- Frame block at the thrust end of a syringe pump's lead screw.
- Datum: block's left face (x), screw axis (y), pan (z), mm.
- Screw axis z 16.5. Its 4x13x5 ball bearing sits at x 0–5 and is pulled right with 89 N.
- Two 6 mm guide rods start at x 0, y ±11, z 16.5.
- Two 4 mm dowels at y 14, z 4.5 and 28.5 point left and align the motor block.
- Pan screws: M3 from below at x/y 5/±7.5.
- Syringe holder, loaded with 70 N sideways: stands on z 34.5, M3 at 5/-16 and 23.5/9.
- Carriage, top z 22.5, arrives from the right and stops at x 10.
- End switch: seat z 27.5, M2 at 16.3/-13.25 and 16.3/-6.75.
- A 2 mm switch pin hangs at 10.1/-8.5 down to z 20.75. A spring holds it right with 4 N against this block; rod or carriage pushes it ≤1.3 mm left.
- Pump under 1.2 kg; 300 yearly.

The block has about 15 cm³: 42 g in aluminium against 120 g in steel, which matters under a 1.2 kg limit. At 300 a year it is milled.

The bearing seat is 5 mm deep from the left, with a 10 mm bore behind it. The screw pulls the outer ring onto that shoulder: 89 N on 54 mm² is 1.6 MPa.

Only 1.5 mm of metal separates each rod hole from the bearing seat. A pressed rod could push the seat out of round, so the holes are 6.03 mm and the rods are bonded.

Switch and holder need support where the carriage runs, so an 18 mm shelf reaches out 1 mm above it. The shelf is 4 mm thick under the switch. At the rear it becomes a rib 11 mm high, which gives the holder's screw 7.5 mm of thread.

The pin hangs in a 5 mm hole that breaks through the right face. The shelf's part of the wall stops the pin, which stands 1.1 mm proud below, where the carriage can push it.

CAD program (CadQuery, mm):

```python
"""Drive block."""

import cadquery as cq

RIM_Z = 3
AXIS_Y = 80  # the plane of syringe and lead screw
PAN_T = 1.5
FLOOR_Z = RIM_Z + PAN_T
SCREW_Z = 21
BEARING_W = 5
BEARING_SEAT = 12.99
BEARING_BACK = 10
GUIDE_HOLE = 6.03
GUIDE_Y = (-11, 11)
DRIVE_X, BLOCK_T, BLOCK_Y, BLOCK_H, FOOT_Y = 75, 10, (-20, 18), 34.5, (-7.5, 7.5)
SHELF_L, SHELF_Z, RIB_Y, RIB_COVE = 18, (23.5, 27.5), 3, 4.5  # it carries the end switch, and its rib the holder's right screw
DOWEL_TIGHT = 3.98
DOWELS_AT = [(14, 4.5), (14, 28.5)]
ROD_Y = 71.5
BUTTON_PIN_D = 2
PIN_PROUD = 1.1
PIN_PASS = 5
PIN_PASS_DEEP = 14.1
BUTTON_PIN_X = DRIVE_X + BLOCK_T + PIN_PROUD - BUTTON_PIN_D / 2
PIN_STOP_AT = (BUTTON_PIN_X - (PIN_PASS - BUTTON_PIN_D) / 2, ROD_Y)  # the pin rests on the wall of this hole in the drive block
PLUNGER_Y = 1.5
SWITCH_HOLES = (-3.25, 3.25)
PLUNGER_IN = 5.2
SWITCH_AT = (DRIVE_X + BLOCK_T + PIN_PROUD + PLUNGER_IN, ROD_Y - PLUNGER_Y)
HOLDER_SCREWS_AT = [(DRIVE_X + BLOCK_T / 2, 64), (98.5, 89)]
CORE = {2: 1.6, 3: 2.5, 4: 3.3, 6: 5}  # tap drills


def tap_hole(body, size, depth):
    """A tapped blind hole, with the drilled hole under it."""
    return body.cboreHole(CORE[size], size, depth, depth + size / 2)


AXIS_H = SCREW_Z - FLOOR_Z
TAP_DEEP = 7.5


def on_block(at):
    return (at[0] - DRIVE_X, at[1] - AXIS_Y)


DRIVE_TAPS = [on_block(at) for at in HOLDER_SCREWS_AT]
SHELF_TAPS = [on_block((SWITCH_AT[0], SWITCH_AT[1] + y)) for y in SWITCH_HOLES]


def bearing_block(thickness, sides, height):
    axis = cq.Workplane("YZ", origin=(0, 0, AXIS_H))
    block = (
        cq.Workplane("XY", origin=(0, sides[0], 0))
        .box(thickness, sides[1] - sides[0], height, centered=False)
        .cut(axis.circle(BEARING_BACK / 2).extrude(thickness))
        .cut(axis.circle(BEARING_SEAT / 2).extrude(BEARING_W))
        .cut(axis.pushPoints([(y, 0) for y in GUIDE_Y]).circle(GUIDE_HOLE / 2).extrude(thickness))
    )
    feet = block.copyWorkplane(cq.Workplane("YX")).pushPoints([(y, thickness / 2) for y in FOOT_Y])
    return tap_hole(feet, 3, TAP_DEEP)


def shelf():
    (front, back), (low, high) = BLOCK_Y, SHELF_Z
    return (
        cq.Workplane("YZ", origin=(BLOCK_T, 0, 0))
        .moveTo(front, low)
        .lineTo(back, low)
        .lineTo(back, BLOCK_H)
        .lineTo(RIB_Y, BLOCK_H)
        .lineTo(RIB_Y, high + RIB_COVE)
        .tangentArcPoint((RIB_Y - RIB_COVE, high), relative=False)
        .lineTo(front, high)
        .close()
        .extrude(SHELF_L)
    )


block = (
    bearing_block(BLOCK_T, BLOCK_Y, BLOCK_H)
    .union(shelf())
    .cut(cq.Workplane("YZ").pushPoints(DOWELS_AT).circle(DOWEL_TIGHT / 2).extrude(BLOCK_T + 1))
    .copyWorkplane(cq.Workplane("XY", origin=(0, 0, BLOCK_H)))
    .pushPoints([on_block(PIN_STOP_AT)])
    .hole(PIN_PASS, PIN_PASS_DEEP)
    .copyWorkplane(cq.Workplane("XY", origin=(0, 0, SHELF_Z[1])))
    .pushPoints(SHELF_TAPS)
    .hole(2)
    .copyWorkplane(cq.Workplane("XY", origin=(0, 0, BLOCK_H)))
    .pushPoints(DRIVE_TAPS)
)

result = tap_hole(block, 3, TAP_DEEP)
```
